- Job: guide the bell of a drone motor in its two bearings and keep it from drawing off.
- Bearings: 25 mm bore, 7 mm wide, at z = 0 to 7 and z = 40 to 47.
- Bell cap: bore 25.00 mm, from z = 47 to 62, pressed on. Its hub stands on the upper bearing.
- In some motors a fixed 18 mm tube runs right through the middle.
- Thrust: 190 N, toward +z in half of the motors and toward -z in the others.
- Tilting moment at the cap: 25 N m, when the drone turns quickly and the spinning blades resist.
- The motor's torque goes from the bell straight to the propeller.
- Free room below the lower bearing: 10 mm.
- 2,500 rpm, outdoors, 240,000 a year.

Since no torque passes through it, the shaft only has to resist tilting and thrust, and that allows a light tube. A 20 mm bore leaves 1 mm all round the fixed tube. With 25 mm outside the section modulus is 906 mm³, so 25 N m gives 28 MPa, easy for 7075-T6.

It is turned from tube, 68 mm long. The bearing length measures 25.008 mm, a light press in the inner rings. Above the upper bearing it grows to 25.06 mm for the 0.06 mm press into the cap, and that step also lets the bearings slide on from below.

Thrust toward +z ends at a circlip in a 23.9 mm groove just under the lower bearing, where hardly any bending is left and the wall is still 1.95 mm. Thrust toward -z goes through the cap's hub to the upper bearing. A 27.2 mm head on top keeps the cap from creeping off the press fit.

The part in build123d (millimetres):

```python
"""Rotor shaft. The brief's z = 0, the lower face of the lower bearing, is at z = 56 here (CAGE_SEAT)."""

import math
from build123d import *

CAGE_SEAT = 56
BEARING_BORE = 25
HUB_TOP = 103
CLIP_GROOVE = 23.9  # DIN 471 for a shaft of 25
CAP_TOP = 118
SHAFT_BORE = 20


def sin(angle):
    return math.sin(math.radians(angle))


def tan(angle):
    return math.tan(math.radians(angle))


Z = Vector(0, 0, 1)
HERE = Location()
ADD = Mode.ADD
CUT = Mode.SUBTRACT


def spot(frame, *point):
    return (frame * Pos(*point)).position


def way(frame, direction):
    return spot(frame, Vector(direction)) - frame.position


def rect(u0, u1, v0, v1, radius=0):
    return [(u0, v0, radius), (u1, v0, radius), (u1, v1, radius), (u0, v1, radius)]


def corner(before, point, after, radius):
    """Start, middle, end and centre of the arc that rounds a corner."""
    a, b = (before - point).normalized(), (after - point).normalized()
    half, inward = a.get_angle(b) / 2, (a + b).normalized()
    centre = point + inward * (radius / sin(half))
    return point + a * (radius / tan(half)), centre - inward * radius, point + b * (radius / tan(half)), centre


def sketch(outline, axis="Z", level=0, inset=0):
    """The face inside an outline of (u, v) or (u, v, corner radius), square to an axis."""
    place = {"X": lambda p: Vector(level, p.X, p.Y), "Y": lambda p: Vector(p.X, level, p.Y), "Z": lambda p: Vector(p.X, p.Y, level)}[axis]
    points, count = [Vector(*p[:2]) for p in outline], len(outline)
    sense = math.copysign(1, sum(points[k - 1].cross(points[k]).Z for k in range(count)))
    normals = [Z.cross(points[k] - points[k - 1]).normalized() * sense for k in range(count)]
    turns = list(zip(normals, normals[1:] + normals[:1]))
    points = [p + (a + b) * (inset / (1 + a.dot(b))) for p, (a, b) in zip(points, turns)]
    stops = []
    for k, (given, (a, b)) in enumerate(zip(outline, turns)):
        radius = given[2] - inset * sense * math.copysign(1, a.cross(b).Z) if given[2:] and given[2] else 0
        stops.append([place(p) for p in (corner(points[k - 1], points[k], points[(k + 1) % count], max(radius, 0.3))[:3] if radius else [points[k]])])
    edges = []
    for before, here in zip(stops[-1:] + stops, stops):
        edges += [Edge.make_line(before[-1], here[0])] if (before[-1] - here[0]).length > 1e-5 else []
        edges += [Edge.make_three_point_arc(*here)] if here[1:] else []
    return Face(Wire(edges))


def turned(profile, at=HERE, mode=ADD):
    """A profile of (r, z) revolved about z."""
    return revolve(at * sketch(profile, "Y"), Axis(at.position, way(at, Z)), mode=mode)


def sleeve(outer, bore, low, high, at=HERE, mode=ADD):
    return turned(rect(bore / 2, outer / 2, low, high), at, mode)


def shaft_profile():
    """From the circlip's end to the head; the last length is pressed into the cap."""
    r = BEARING_BORE / 2 + 0.004  # k5
    return [(r - 0.5, CAGE_SEAT - 4), (r, CAGE_SEAT - 3), (r, HUB_TOP), (r + 0.026, HUB_TOP + 0.5), (r + 0.026, CAP_TOP), (13.6, CAP_TOP), (13.6, CAP_TOP + 2)]


with BuildPart() as shaft:
    turned([(SHAFT_BORE / 2, CAGE_SEAT - 4), *shaft_profile(), (SHAFT_BORE / 2, CAP_TOP + 2)])
    sleeve(30, CLIP_GROOVE, CAGE_SEAT - 1.3, CAGE_SEAT, mode=CUT)

result = shaft.part
```
